Please design the input piece of a strain wave reducer. It joins the motor's shaft to a flexible ball bearing and forces that bearing oval. Zero is the end of the bearing's inner ring that faces away from the hub.

The inner ring is 45.2 mm in bore when round and 6.5 wide. It must stand 0.4 mm out on one axis and 0.4 mm in on the other. The bearing's plastic cage, 50.2 mm inside and 56.6 outside, ends at 8.25 and must not creep out. The bearing's outer ring is 58.1 mm inside. The shaft is 14 mm with a 5 mm key, 16.3 mm over bore and keyway. A clamping washer or puller uses four M3 screws on a 27.5 mm circle, the first 8° clockwise from the key, seen from the hub.

Peak torque is 5.0 N m, thrust 230 N and speed up to 5,600 rpm. Our grinders work only round. Quantity: 3,000 a year.

The oval must be true to the shaft, because any offset shows up in the mesh. I turn the piece from C45 bar and finish oval and bore in one holding. The oval is fine milled, since we can grind only rounds.

The seat is an ellipse with half axes of 23.02 and 22.22 mm: the ring's bore, the 0.4 mm wave and 0.04 mm of press on the diameter. I estimate that this press holds 860 N against the 230 N of thrust. A 48 mm shoulder stops the ring.

Beyond it, a flange 52.5 mm across and 1.1 thick overlaps the cage's inner edge, 0.25 mm away, and keeps the cage in. A 23 mm hub brings the whole length to 13 mm, so the key has about 12 mm to bear on: 5.0 N m gives 714 N, or 26 MPa.

The keyway is broached right through, on the oval's long axis. The four M3 holes also go through.

The model, in build123d:

```python
"""Cam. Oval seat, shoulder, cage flange and hub. The keyway lies on the oval's long axis."""

import math
from build123d import *

EDGE = 0.5  # chamfer on rims and lead-ins
BREAK = 0.3  # chamfer on small edges
SCREW_D = 3
MODULE = 0.4
WAVE = MODULE  # the oval stands so far out on its long axis, and so far in on its short one
WAVE_BORE = 45.2
WAVE_INNER_W = 6.5
CAM_L = 13
CAM_PRESS = 0.04  # on the diameter; holds 860 N against the wave generator's thrust of 230 N
CAM_SHOULDER_D = 48
CAM_SHOULDER_L = 2
CAM_FLANGE_D = 52.5  # keeps the cage in
CAM_FLANGE_T = 1.1
CAM_FACE = WAVE_INNER_W + CAM_SHOULDER_L + CAM_FLANGE_T
HUB_D = 23
HUB_ROOT_R = 0.5
SHAFT_D = 14
KEY_W = 5
KEY_TOP = 16.3 - SHAFT_D / 2
CAM_HOLES = 4
CAM_PCD = 27.5
CAM_HOLE_ANGLE = -8  # from the keyway


def polar(r, angle):
    return r * math.cos(math.radians(angle)), r * math.sin(math.radians(angle))


def on_circle(d, count, start=0):
    return [polar(d / 2, start + 360 * k / count) for k in range(count)]


CAM_THREADS = on_circle(CAM_PCD, CAM_HOLES, CAM_HOLE_ANGLE)
FLIP = Rot(180, 0, 0)  # for what enters from the back


def corners(sketch, *points):
    """The vertices of a half section that lie at the given (radius, z)."""
    return [v for v in sketch.vertices() if any(math.dist((v.X, v.Y), p) < 1e-6 for p in points)]


def oval(d):
    """Half axes of a circle of diameter d that the cam has bent; the long one lies on x."""
    return d / 2 + WAVE, d / 2 - WAVE


bore, shoulder, flange, hub = SHAFT_D / 2, CAM_SHOULDER_D / 2, CAM_FLANGE_D / 2, HUB_D / 2
under = CAM_FACE - CAM_FLANGE_T
with BuildPart() as cam:
    with BuildSketch():
        Ellipse(*oval(WAVE_BORE + CAM_PRESS))
    extrude(amount=WAVE_INNER_W)
    chamfer(cam.edges().sort_by(Axis.Z)[0], BREAK)
    with BuildSketch(Plane.XZ) as section:
        Polygon((0, WAVE_INNER_W), (shoulder, WAVE_INNER_W), (shoulder, under), (flange, under), (flange, CAM_FACE),
                (hub, CAM_FACE), (hub, CAM_L), (0, CAM_L), align=None)
        chamfer(corners(section, (flange, CAM_FACE), (hub, CAM_L)), BREAK)
        fillet(corners(section, (hub, CAM_FACE)), HUB_ROOT_R)
    revolve(axis=Axis.Z)
    Hole(bore)
    chamfer(cam.edges().filter_by(GeomType.CIRCLE).filter_by(lambda e: abs(e.radius - bore) < 1e-6), EDGE)
    with BuildSketch():
        Rectangle(KEY_TOP, KEY_W, align=(Align.MIN, Align.CENTER))
    extrude(amount=CAM_L, mode=Mode.SUBTRACT)
    with Locations(*CAM_THREADS), Locations(FLIP):
        CounterSinkHole(SCREW_D / 2, SCREW_D / 2 + BREAK, counter_sink_angle=90)

result = cam.part
```
